Close the underside of an actuator's track, so that fingers stay off the turning screw. Heights are from the screw's axis.

An aluminium rail above has its lower edges at +5.5 mm. The slider's two arms pass just below these edges, undersides at +2.3. Between them it carries a 20 mm round boss on the axis, and its skirts pass outside, at least 17.6 mm either side.

The end pieces stand 489 mm apart, set by the rail. Their sockets will follow your outline with 0.15 mm of play. Inside each, two keys 4 mm long have their undersides at +2.15, from 13 to 16.2 mm out, and a tongue 16 mm wide has its underside at −11.65. Stay above −14.5, where the end bracket needs its wall.

The only load is a hand. Room temperature varies. 50,000 a year.

The section is the same all along and carries almost nothing, so I extrude it in PVC and saw it to length. It is a trough 32.4 mm wide and 15.5 high with 1.7 mm walls.

Its top edge lies at +2.0, which leaves 0.3 mm under the slider's arms. The inner floor at −11.8 clears the boss by 1.8 mm, and the sides clear the skirts by at least 1.4. Below, the sides slope in to a narrower floor. The top edges turn inward as lips 3.2 mm wide, which gives the keys a flat to sit over; the tongue sits over the floor. So the ends trap the cover without screws.

PVC grows by about 0.05 mm per metre and kelvin more than aluminium, or 0.024 mm per kelvin here. I cut the cover to 487.4 mm; the 1.6 mm of play lasts for about 65 K.

The part in CadQuery (millimetres):

```python
"""Lower cover. Heights (z) are from the actuator's soles here; the screw's axis lies at z = 30.5."""

import math
import cadquery as cq

RAIL_START, RAIL_END = 57, 546
RAIL_LENGTH, STRIP_PLAY = RAIL_END - RAIL_START, 1.6  # PVC grows more than the rail
COVER_HALF, COVER_TOP, COVER_KNEE, COVER_BOTTOM, COVER_FLAT, COVER_WALL, COVER_LIP = 16.2, 32.5, 28, 17, 10.5, 1.7, 3.2


def both_sides(half):
    return half + [(-c[0], *c[1:]) for c in half[::-1]]


def cover_section():
    """The section's corners as (x, z, corner radius)."""
    slant = math.atan2(COVER_HALF - COVER_FLAT, COVER_KNEE - COVER_BOTTOM)
    knee, heel = COVER_WALL * math.tan(slant / 2), COVER_WALL * math.tan(math.pi / 4 - slant / 2)
    inner, lip_x = COVER_HALF - COVER_WALL, COVER_HALF - COVER_LIP
    half = [(COVER_FLAT, COVER_BOTTOM, 2), (COVER_HALF, COVER_KNEE, 2), (COVER_HALF, COVER_TOP, 1), (lip_x, COVER_TOP, 0.5), (lip_x, COVER_TOP - COVER_WALL, 0.5),
            (inner, COVER_TOP - COVER_WALL, 0.5), (inner, COVER_KNEE + knee, 0.8), (COVER_FLAT - heel, COVER_BOTTOM + COVER_WALL, 0.8)]
    return both_sides(half)


length = RAIL_LENGTH - STRIP_PLAY
corners = cover_section()

cover = cq.Workplane("XZ").polyline([c[:2] for c in corners]).close().extrude(-length)
for x, z, r in corners:
    cover = cover.edges(cq.selectors.NearestToPointSelector((x, length / 2, z))).fillet(r)

result = cover
```
